The tank of a chiller is emptied at the front through this fitting, which joins an inner hose of 8 mm bore to a screw plug. It sits in a steel sheet 1.5 mm thick, whose outer face is the datum, in a hole 12.2 mm wide and 11.2 mm high with corners of 4 mm radius; a front panel covers the sheet up to 1.2 mm, with a 14.5 mm opening around the fitting. The plug has a 20 mm head, an M8x1 thread that ends 10.5 mm behind the head, and next to the head a 6.6 mm neck, 2.15 long, with an O-ring of 6.5 x 1.5; it is turned with about 0.5 Nm, the liquid is water, glycol or ethanol at -10 to 70 °C, and 2,000 are made a year.

The plug's head is wider than the opening in the front panel, so the fitting has to carry it clear of the panel. A flange 14 mm across and 4.2 thick passes the opening and holds the head 3 mm in front of the paint.

The O-ring stays on the plug, so the mouth is a smooth seat, 9 mm wide and 3 deep, with a small chamfer to lead the ring in. Around the 6.6 mm neck it leaves 1.2 mm for the 1.5 mm ring, a squeeze of 20%. The M8x1 thread follows and runs 2 mm deeper than the plug reaches.

Outside, an M12x1 shank takes a nut from behind the sheet. Two flats, 11 mm apart, stop it turning in its hole when the plug is loosened. Three barbs of 9.4 mm hold the hose over a 5 mm bore.

It is turned from 316 bar, barb end first, and the flats are milled.

The model, in CadQuery:

```python
"""Drain socket."""

import cadquery as cq

SIDES = (-1, 1)
FLATS = 11


def barbs(crest, root, start, pitch, count):
    """Outline of hose barbs from z = start to the tip."""
    flank = 0.8 if pitch > 0 else -0.8
    return [point for k in range(count) for point in ((root / 2, start + k * pitch), (crest / 2, start + k * pitch + flank))] + [(root / 2, start + count * pitch)]


DRAIN_FLANGE = 4.2
DRAIN_BORE = 5
DRAIN_THREAD = 12.5
DRAIN_SHANK = 14
DRAIN_SEAT = (9, 3)
DRAIN_LEAD_IN = 0.6
DRAIN_OUTLINE = [(6.7, DRAIN_FLANGE), (7, DRAIN_FLANGE - 0.3), (7, 0), (6, 0), (6, 0.6 - DRAIN_SHANK), (5.4, -DRAIN_SHANK), (4.1, -DRAIN_SHANK), *barbs(9.4, 8.2, -17, -4, 3)]  # M12x1


def bored(outline, bore):
    """A round piece with a through bore, from its half section, (radius, z)."""
    return (
        cq.Workplane("XZ")
        .polyline([(bore / 2, outline[0][1]), *outline, (bore / 2, outline[-1][1])])
        .close()
        .revolve(360, (0, 0), (0, 1))
    )


def flats(length):
    """What is milled off an M12 shank."""
    return (
        cq.Workplane("XY")
        .pushPoints([(0, s * (FLATS / 2 + 7) / 2) for s in SIDES])
        .rect(12, 7 - FLATS / 2)
        .extrude(-length)
    )


socket = (
    bored(DRAIN_OUTLINE, DRAIN_BORE)
    .faces(">Z").workplane(origin=(0, 0, DRAIN_FLANGE))
    .cskHole(DRAIN_SEAT[0], DRAIN_SEAT[0] + DRAIN_LEAD_IN, 60, DRAIN_SEAT[1])
    .faces(">Z").workplane(origin=(0, 0, DRAIN_FLANGE))
    .hole(8, DRAIN_THREAD)  # M8x1
    .faces(">Z").workplane(origin=(0, 0, DRAIN_FLANGE))
    .hole(7, DRAIN_THREAD + 2)
    .cut(flats(DRAIN_SHANK))
)

result = socket
```
